The elbow joins a robot's lower arm to its forearm drives. Origin on the elbow axis (y, toward the lower arm); x forward, z up; mm.

- Reducer: face y 68, spigot 240 × 28, twelve M12 on 260; peak 3,900 N m.
- Its motor: face y −4, spigot 110, four M8 on 145.
- A 25 mm shaft runs along x at z 115, with a 6005 bearing, a wave spring 2.2 mm high as fitted and a 25 × 40 × 7 seal at the rear.
- Gear case: face x 196, pilot 60, six M10 at 59 round the shaft.
- Motor housing: face x −156, M8 at (y, z) (±71, 163), (±71, 67), (±50, −7).
- Valve box: z 256, M6 at x 36 and 88, y ±22.
- Stop pin: 36 mm, 172 from the axis, 70° above x, 30 kN.
- Terminal blocks: face y −37, at x −59, z 117.
- Harness M8: (168, 68, 62), (90, 66, 245), (181, 66, 215).
- Dowels: reducer, 10 mm at (x, z) (130, 0); gear case, 6 mm at (y, z) (0, 210); motor housing, 6 mm at (y, z) (±59, 30).
- Grease plugs: two M14 × 1.5 beside the motor, at (x, z) (84, −10) and (−10, −84).
- Zero gauge: slot 60° below x, to match the lower arm's.

Splashed; 300 a year.

Faces look five ways and a shaft tunnel crosses the body, so this is a cored sand casting, milled from five sides. A356-T6 keeps the weight at the end of the lower arm down; the stop pin's socket needs the temper, for its mouth is pressed with 120 MPa and the metal yields at 180.

The body is a drum of 150 mm radius round the reducer. A 20 mm web separates reducer and motor, 14 mm under the motor's spigot. The motor's four M8 threads go right through it into the reducer's grease, so their screws are set with thread locker, which seals them. Peak torque asks 3,900 / 0.13 / 12 = 2.5 kN of each M12 screw; their threads are 26 mm deep, about two diameters, because the metal is soft.

A neck encloses the shaft. Its cored way is 34 mm behind the bearing and seal, then 45 mm to the front. A flange and shelf rise from the neck for the gear case and valve box. Two pockets hollow the corners beside the reducer seat, where metal would otherwise collect.

The stop pin has its own boss of 36 mm radius with a socket 60 mm deep. Outer walls have 1.5 degrees of draft, and a curved lip runs under the motor.

The part in CadQuery (millimetres):

```python
"""Elbow housing."""

import math
import cadquery as cq

ELBOW_UP = 115  # J3 to the forearm's axis
DRAFT = 1.5
STOCK = 3
PRINT = 50
SLIDE = 0.02  # play of a floating bearing in its seat
POINT = math.tan(math.radians(20))  # height of a 140 degree drill point, a radius
PITCH = {3: 0.5, 4: 0.7, 5: 0.8, 6: 1, 8: 1.25, 10: 1.5, 12: 1.75, 16: 2, 20: 2.5}
DOWEL_L = {6: 16, 8: 16, 10: 20}  # ISO 2338
NOTCH_W, NOTCH_DEPTH = 6, 4


def up(x=0, y=0, z=0):
    return cq.Plane((x, y, z), (1, 0, 0), (0, 0, 1))


def near(x=0, y=0, z=0):
    return cq.Plane((x, y, z), (1, 0, 0), (0, -1, 0))


def far(x=0, y=0, z=0):
    return cq.Plane((x, y, z), (1, 0, 0), (0, 1, 0))


def front(x=0, y=0, z=0):
    return cq.Plane((x, y, z), (0, 1, 0), (1, 0, 0))


def back(x=0, y=0, z=0):
    return cq.Plane((x, y, z), (0, 1, 0), (-1, 0, 0))


def polar(r, angle):
    return r * math.cos(math.radians(angle)), r * math.sin(math.radians(angle))


def circle(d, count, start=None):
    """A bolt circle; it straddles the x axis unless a start angle is given."""
    return tuple(polar(d / 2, (180 / count if start is None else start) + k * 360 / count) for k in range(count))


def grid(x, y):
    return (x, y), (-x, y), (-x, -y), (x, -y)


def corners(*points):
    """Wheels that round the corners (x, y, r) of an anticlockwise polygon."""
    wheels = []
    for before, (x, y, r), after in zip(points[-1:] + points[:-1], points, points[1:] + points[:1]):
        a, b = (cq.Vector(p[0] - x, p[1] - y, 0).normalized() for p in (before, after))
        centre = cq.Vector(x, y, 0) + (a + b).normalized() * (r / math.sin(a.getAngle(b) / 2))
        wheels.append((centre.x, centre.y, math.copysign(r, b.cross(a).z)))
    return tuple(wheels)


def box(x0, x1, y0, y1, r):
    return corners((x0, y0, r), (x1, y0, r), (x1, y1, r), (x0, y1, r))


def centred(w, h, r):
    return box(-w / 2, w / 2, -h / 2, h / 2, r)


def belt_arcs(wheels):
    """Start, middle and end of the belt's arc on each wheel."""
    normals = [math.atan2(b[1] - a[1], b[0] - a[0]) - math.acos((a[2] - b[2]) / math.dist(a[:2], b[:2])) for a, b in zip(wheels, wheels[1:] + wheels[:1])]
    arcs = []
    for (x, y, r), start, end in zip(wheels, normals[-1:] + normals[:-1], normals):
        sweep = (end - start) % math.tau if r > 0 else -((start - end) % math.tau)
        arcs.append([(x + r * math.cos(start + sweep * f), y + r * math.sin(start + sweep * f)) for f in (0, 0.5, 1)])
    return arcs


def outline(workplane, wheels):
    """Draws the belt round the wheels on a workplane."""
    if len(wheels) == 1:
        x, y, r = wheels[0]
        return workplane.moveTo(x, y).circle(r)
    (start, middle, end), *others = belt_arcs(wheels)
    belt = workplane.moveTo(*start).threePointArc(middle, end)
    for start, middle, end in others:
        belt = belt.lineTo(*start).threePointArc(middle, end)
    return belt.close()


def polygon(points):
    """A face through points (x, y), or (x, y, r) for a rounded corner."""
    face = cq.Face.makeFromWires(cq.Wire.makePolygon([cq.Vector(p[0], p[1], 0) for p in points], close=True))
    for x, y, r in (p for p in points if len(p) > 2):
        corner = min(face.Vertices(), key=lambda v: math.dist(v.toTuple(), (x, y, 0)))
        face = face.fillet2D(r, [corner])
    return face


def spun(points, on=up()):
    """A profile (radius, height) turned about the normal of a plane."""
    profile = polygon(points).moved(cq.Plane.named("XZ").location)
    return cq.Solid.revolve(profile, 360, cq.Vector(0, 0, 0), cq.Vector(0, 0, 1)).moved(on.location)


def slab(wheels, parting, above, below=0, edge=0, draft=DRAFT):
    """An outline drawn from the parting plane to one or both sides, with draft and rounded end edges."""
    halves = []
    for height, way in ((above, 1), (below, -1)):
        if height:
            half = outline(cq.Workplane("XY"), wheels).extrude(height, taper=draft)
            if edge:
                half = half.faces(">Z").edges().fillet(edge)
            halves.append(half if way > 0 else half.mirror("XY"))
    whole = halves[0].union(halves[1]) if len(halves) > 1 else halves[0]
    return whole.val().moved(parting.location)


def web(wheels, on, z0, z1):
    """A plate that stands across the parting plane: z0 to z1 thick there, thinner toward its rim along the x of its outline."""
    reach = 200
    thin = reach * math.tan(math.radians(DRAFT))
    roof = [(0, z0), (reach, z0 + thin), (reach, z1 - thin), (0, z1), (-reach, z1 - thin), (-reach, z0 + thin)]
    wedge = cq.Workplane("XZ").polyline(roof).close().extrude(2 * reach, both=True)
    plate = outline(cq.Workplane("XY", origin=(0, 0, z0 - 1)), wheels).extrude(z1 - z0 + 2)
    return plate.intersect(wedge).val().moved(on.location)


def seat(on, d, depth=0, above=0, lead=0):
    """A round face or bore, from `above` its plane to `depth` below. lead: chamfer of a fit."""
    r = d / 2
    mouth = [(r, -lead), (r + lead, 0), (0, 0)] if lead else [(r, above), (0, above)]
    return spun([(0, -depth), (r, -depth), *mouth], on)


def pad(on, wheels, depth=0, above=0):
    """A face, pocket or window inside an outline."""
    return outline(cq.Workplane(on).workplane(offset=-depth), wheels).extrude(depth + above)


def holes(on, spots, profile):
    hole = spun(profile)
    return cq.Compound.makeCompound([hole.moved(on.location * cq.Location((x, y, 0))) for x, y in spots])


def drilled(on, spots, d, depth):
    r = d / 2
    return holes(on, spots, [(0, -depth - r * POINT), (r, -depth), (r, 0), (0, 0)])


def tapped(on, spots, d, depth, fine=0):
    """depth is the full thread; the core hole goes three pitches further."""
    pitch = fine or PITCH[d]
    r, core = d / 2, round(d - pitch + 0.001, 1) / 2
    bottom = -depth - 3 * pitch
    return holes(on, spots, [(0, bottom - core * POINT), (core, bottom), (core, -depth), (r, -depth), (r, 0), (0, 0)])


def dowel_holes(on, spots, d):
    """Blind, for half a dowel and the reamer's lead."""
    return drilled(on, spots, d, DOWEL_L[d] / 2 + 2)


def spot_faces(on, spots, above, d=24):
    """Flat faces for holes in a cast wall."""
    return holes(on, spots, [(0, 0), (d / 2, 0), (d / 2, above), (0, above)])


def zero_notch(on, angle, r0, r1, above=0):
    """A radial slot. With an axis at zero a flat gauge slips into the slots of both its links, and the encoder is set."""
    return pad(on, tuple((*polar(r, angle), NOTCH_W / 2) for r in (r0, r1)), NOTCH_DEPTH, above)


# AC servo motor with brake and absolute encoder
MOTOR_FRAME, MOTOR_SPIGOT, MOTOR_SPIGOT_H = 130, 110, 5
MOTOR_PCD, MOTOR_SCREW = 145, 8

# two-stage cycloidal reducer with its own main bearings and output seal
RV_SPIGOT = 240
RV_SEAT = 28  # where the flange begins
RV_CASE_PCD, RV_CASE_COUNT, RV_CASE_SCREW = 260, 12, 12
RV_DOWEL = 10

PLUG_D = 14
PLUG_PITCH = 1.5
STOP_BOSS_R = 36
J3_STOP_D, J3_STOP_DEPTH = 36, 60
J3_ZERO = 60


def terminal_screws(ways, pitch, y):
    """Screws of a plug-in terminal block of two tiers."""
    half = ways / 2 * pitch / 2
    return (half + 5, y), (-half - 5, y)


POWER_STRIP, ENCODER_BLOCK = (24, 7.5), (32, 2.5)  # a motor takes six ways of the one and seven of the other
J3_CASE_Y = 68
J3_STOP_R = 172
J3_STOP_ANGLE = 70
ELBOW_R, ELBOW_FRONT, ELBOW_REAR, SHELF_Z = 150, 196, -156, 256
TUBE_BEARING_D, TUBE_BEARING_W = 47, 12  # 6005
TUBE_SEAL_D, TUBE_SEAL_W, TUBE_WAY = 40, 7, 34  # a lip seal closes each gear room where the drive tube leaves it
WAVE_H = 2.2

J3_MOTOR_FACE, J3_CASE_FACE = near(0, -4), far(0, J3_CASE_Y)
ELBOW_FRONT_FACE, ELBOW_REAR_FACE = front(ELBOW_FRONT, 0, ELBOW_UP), back(ELBOW_REAR, 0, ELBOW_UP)
CASE_PILOT, CASE_PILOT_H = 60, 4
CUP_SCREWS = ((71, -48), (71, 48), (50, 122), (-50, 122), (-71, 48), (-71, -48))
CUP_OUTLINE = (*[(x, y, 15) for x, y in CUP_SCREWS], (0, -2, 83))
GEAR_CASE_SCREWS = ((-22, 55), (22, 55), (55, 22), (55, -22), (22, -55), (-22, -55))
TERMINAL_FACE = near(-59, -37, ELBOW_UP + 2)
J3_PLUGS = ((84, -10), (-10, -84))  # new grease goes in at one and drives the old out at the other
CLAMP_FACE = far(168, J3_CASE_Y, 62)
BRACKET_FACE, BRACKET_SCREWS = far(0, 66), ((90, -245), (181, -215))
J3_STOP_X, J3_STOP_Z = polar(J3_STOP_R, J3_STOP_ANGLE)
J3_STOP_FACE = far(J3_STOP_X, J3_CASE_Y, J3_STOP_Z)
ELBOW_SEAL_FACE = back(ELBOW_REAR + TUBE_BEARING_W + WAVE_H, 0, ELBOW_UP)


def elbow_outside():
    nose = ELBOW_FRONT + STOCK + 2
    flange = corners((nose - 36, 40, 8), (nose, 40, 8), (nose, SHELF_Z + 4, 8), (18, SHELF_Z + 4, 8), (18, SHELF_Z - 22, 8), (nose - 36, SHELF_Z - 26, 12))
    lip = spun([(128, 0), (146, 0), (143, 118, 3), (131, 118, 3)], near())
    sector = slab(corners((0, 0, 5), (*polar(240, -100), 5), (*polar(240, -18), 5)), near(), 120, draft=3)
    return (
        cq.Workplane(obj=slab(((0, 0, ELBOW_R), (170, 66, 20), (170, 140, 15), (-118, 140, 15)), near(), 7, J3_CASE_Y + STOCK, edge=3))
        .union(slab(box(ELBOW_REAR + 4, nose - 8, ELBOW_UP - 39, ELBOW_UP + 43, 12), near(), 40, 44, edge=8))  # neck round the drive shafts
        .union(slab(flange, near(), 41, 69, edge=3))  # flange and shelf
        .union(web(CUP_OUTLINE, ELBOW_REAR_FACE, -29, STOCK + 2))
        .union(slab(((J3_STOP_X, J3_STOP_Z, STOP_BOSS_R),), near(), 5, J3_CASE_Y + STOCK, edge=3))  # boss of the J3 stop
        .union(cq.Workplane(obj=lip).intersect(cq.Workplane(obj=sector)))  # lip under the J3 motor
        .cut(spun([(0, -52), (95, -52, 8), (96, -33, 4), (116, -33, 4), (117, STOCK + 1), (0, STOCK + 1)], J3_CASE_FACE))
    )


def elbow_core():
    rear, nose = ELBOW_REAR - PRINT, ELBOW_FRONT + PRINT
    core = cq.Workplane(obj=spun([(0, rear - 1), (TUBE_WAY / 2, rear), (TUBE_WAY / 2, ELBOW_REAR + 27), (22.5, ELBOW_REAR + 40), (22.5, nose), (0, nose + 1)], front(0, 0, ELBOW_UP)))
    for lobe in (((148, 48, 11), (134, ELBOW_UP, 16)), ((-128, 68, 11), (-114, ELBOW_UP, 14))):  # they hollow the corners beside the J3 seat
        core = core.union(slab(lobe, near(0, 5), 0, 48, edge=5))
    return core


elbow = elbow_outside().cut(elbow_core())

# J3 case and stop
elbow = (
    elbow
    .cut(seat(J3_CASE_FACE, 2 * ELBOW_R - 6, above=20))
    .cut(seat(J3_CASE_FACE, RV_SPIGOT, RV_SEAT + 2, lead=1))
    .cut(tapped(J3_CASE_FACE, circle(RV_CASE_PCD, RV_CASE_COUNT), RV_CASE_SCREW, 26))
    .cut(dowel_holes(J3_CASE_FACE, circle(RV_CASE_PCD, 1, 0), RV_DOWEL))
    .cut(zero_notch(J3_CASE_FACE, J3_ZERO, 137, ELBOW_R + 2, STOCK + 1))
    .cut(seat(J3_STOP_FACE, 2 * STOP_BOSS_R, above=STOCK + 0.5))
    .cut(seat(J3_STOP_FACE, J3_STOP_D, J3_STOP_DEPTH, lead=1))
)

# J3 motor, input gear way and grease plugs
elbow = (
    elbow
    .cut(pad(J3_MOTOR_FACE, centred(MOTOR_FRAME + 4, MOTOR_FRAME + 4, 11), above=STOCK + 0.5))
    .cut(seat(J3_MOTOR_FACE, MOTOR_SPIGOT, MOTOR_SPIGOT_H + 1, lead=0.4))
    .cut(tapped(J3_MOTOR_FACE, circle(MOTOR_PCD, 4), MOTOR_SCREW, 22))
    .cut(drilled(near(0, 2), ((0, 0),), 50, 15))
    .cut(spot_faces(J3_MOTOR_FACE, J3_PLUGS, 4))
    .cut(tapped(J3_MOTOR_FACE, J3_PLUGS, PLUG_D, 22, fine=PLUG_PITCH))
)

# gear case
elbow = (
    elbow
    .cut(pad(ELBOW_FRONT_FACE, box(-55, 85, -90, 155, 11), above=6))
    .cut(seat(ELBOW_FRONT_FACE, CASE_PILOT, CASE_PILOT_H + 1, lead=0.5))
    .cut(tapped(ELBOW_FRONT_FACE, GEAR_CASE_SCREWS, 10, 22))
    .cut(dowel_holes(ELBOW_FRONT_FACE, ((0, 95),), 6))
)

# motor housing, tube bearing and tube seal
elbow = (
    elbow
    .cut(pad(ELBOW_REAR_FACE, box(-95, 95, -95, 150, 11), above=6))
    .cut(seat(ELBOW_REAR_FACE, TUBE_BEARING_D + SLIDE, TUBE_BEARING_W + WAVE_H, lead=0.5))
    .cut(seat(ELBOW_SEAL_FACE, TUBE_SEAL_D, TUBE_SEAL_W + 1, lead=0.5))
    .cut(tapped(ELBOW_REAR_FACE, CUP_SCREWS, 8, 18))
    .cut(dowel_holes(ELBOW_REAR_FACE, ((59, 85), (-59, 85)), 6))
)

# shelf for the valve box, terminal blocks, harness clamp and bracket
elbow = (
    elbow
    .cut(pad(up(z=SHELF_Z), box(5, 125, -56, 84, 11), above=6))
    .cut(tapped(up(62, 0, SHELF_Z), grid(26, 22), 6, 12))
    .cut(pad(TERMINAL_FACE, centred(120, 70, 7), above=4))
    .cut(tapped(TERMINAL_FACE, terminal_screws(*POWER_STRIP, 14) + terminal_screws(*ENCODER_BLOCK, -19), 4, 7))
    .cut(pad(CLAMP_FACE, centred(70, 40, 11), above=4))
    .cut(tapped(CLAMP_FACE, ((0, 0),), 8, 17))
    .cut(spot_faces(BRACKET_FACE, BRACKET_SCREWS, 4, 20))
    .cut(tapped(BRACKET_FACE, BRACKET_SCREWS, 8, 18))
)

result = elbow
```
